A panel with the cable conduit and air fittings stands above the drives on a robot's outer arm. It has its own leg at the back; design the one that holds up its front.

Datum: elbow axis (x forward, y sideways) and the arm's milled deck (z 0).
- Deck: M4 threads at x 216, y ±53.5
- Panel: underside at z 269.5, Ø4.5 holes at x 174, y ±14, screwed from above with no access from below
- Behind: belt-tension pins and a motor reach x 202, the motor up to z 130
- In front: a plate begins at x 224 on the deck
- Cover: its inside slopes back from x 229 at z 217 to x 192 at z 269
- The conduit can tug sideways with some 15 N
- 800 a year

The leg has to rise through a gap of 22 mm between motor and plate, then lean back under the sloping cover. Bent sheet follows that path in one piece, so I take 2 mm 5052, laser-cut, bent and powder-coated.

It stands upright at x 205 to 207 up to z 160, clear of the motor. From there it leans back, and at the panel its front is at x 189, about 3 mm from the cover. The foot turns forward and ends at x 223, 1 mm before the plate.

The conduit pulls sideways, so the sheet stands crosswise to the arm. It is 118 mm wide at the foot, where the screws are far apart, and narrows to 48 mm from z 150 up.

The top tab has two 5.4 mm holes for clinched M4 nuts, because nobody can hold a nut under the panel. A 30 × 90 mm slot opens the lower part.

The part in build123d (millimetres):

```python
"""Bridge leg."""

from build123d import *

ARM2_Z = 282
COVER_Z = 326
CLEAR = {3: 3.4, 4: 4.5, 5: 5.5, 6: 6.6, 8: 9, 10: 11}
CLINCH_HOLE = 5.4


def both_sides(*spots):
    return [(x, side * y) for x, y in spots for side in (1, -1)]


SHEET_T, SHEET_R = 2, 2
DECK_Z = 60
DECK_Y = 54.5
COVER_H = 290
COVER_WALL = 2.5
BRIDGE_H = COVER_Z + COVER_H - COVER_WALL - ARM2_Z - DECK_Z
LEG_X, LEG_TOP_X, LEG_KNEE, LEG_TOE, LEG_TAB, LEG_Y, LEG_TOP_Y, LEG_WAIST = 207, 189, 160, 223, 166, 59, 24, (16, 150)
LEG_FEET, LEG_SCREWS = both_sides((216, DECK_Y - 1)), both_sides((174, 14))
LEG_WINDOW, LEG_WINDOW_Z = (30, 90), 70
UP = (Align.CENTER, Align.CENTER, Align.MIN)
DOWN = (Align.CENTER, Align.CENTER, Align.MAX)
CUT = Mode.SUBTRACT


def bore(spots, z, d, depth, plane=Plane.XY):
    """Holes from the level z; a positive depth goes down, a negative one up."""
    with Locations([plane.location * Pos(x, y, z) for x, y in spots]):
        Cylinder(d / 2, abs(depth), align=DOWN if depth > 0 else UP, mode=CUT)


def outline(corners):
    """A sketch from its corners (x, y), or (x, y, radius)."""
    with BuildSketch() as sketch:
        with BuildLine():
            Polyline([c[:2] for c in corners], close=True)
        make_face()
        for x, y, *radius in corners:
            if radius:
                fillet(sketch.vertices().sort_by_distance((x, y, 0))[0], radius[0])
    face = sketch.sketch.face()
    return face if face.normal_at().Z > 0 else -face


def strip(path, t, r):
    """The side view of bent sheet, whose thickness lies left of the path."""
    ways = [(Vector(b) - Vector(a)).normalized() for a, b in zip(path, path[1:])]
    lefts = [Vector(-w.Y, w.X) for w in ways]
    near, far = [path[0]], [tuple(Vector(path[0]) + lefts[0] * t)[:2]]
    for p, a, b in zip(path[1:], lefts, lefts[1:]):
        turns_left = a.cross(b).Z > 0
        near.append((*p, r + t * turns_left))
        far.append((*tuple(Vector(p) + (a + b) * (t / (1 + a.dot(b))))[:2], r + t * (not turns_left)))
    return Plane.XZ * outline([*near, path[-1], tuple(Vector(path[-1]) + lefts[-1] * t)[:2], *far[::-1]])


LEG_H = BRIDGE_H - SHEET_T
LEG_PATH = [(LEG_TAB, LEG_H - SHEET_T), (LEG_TOP_X - SHEET_T, LEG_H - SHEET_T), (LEG_X - SHEET_T, LEG_KNEE), (LEG_X - SHEET_T, 0), (LEG_TOE, 0)]

with BuildPart() as leg:
    extrude(strip(LEG_PATH, SHEET_T, SHEET_R), LEG_Y, both=True)
    with BuildSketch(Plane.YZ):
        half = [(LEG_Y, 0), (LEG_Y, LEG_WAIST[0]), (LEG_TOP_Y, LEG_WAIST[1]), (LEG_TOP_Y, LEG_H)]
        add(outline([*half, *[(-y, z) for y, z in half[::-1]]]))
        with Locations((0, LEG_WINDOW_Z)):
            SlotOverall(LEG_WINDOW[1], LEG_WINDOW[0], rotation=90, mode=CUT)
    extrude(amount=LEG_TOE, mode=Mode.INTERSECT)
    bore(LEG_FEET, 0, CLEAR[4], -SHEET_T)
    bore(LEG_SCREWS, LEG_H, CLINCH_HOLE, SHEET_T)

result = leg.part
```
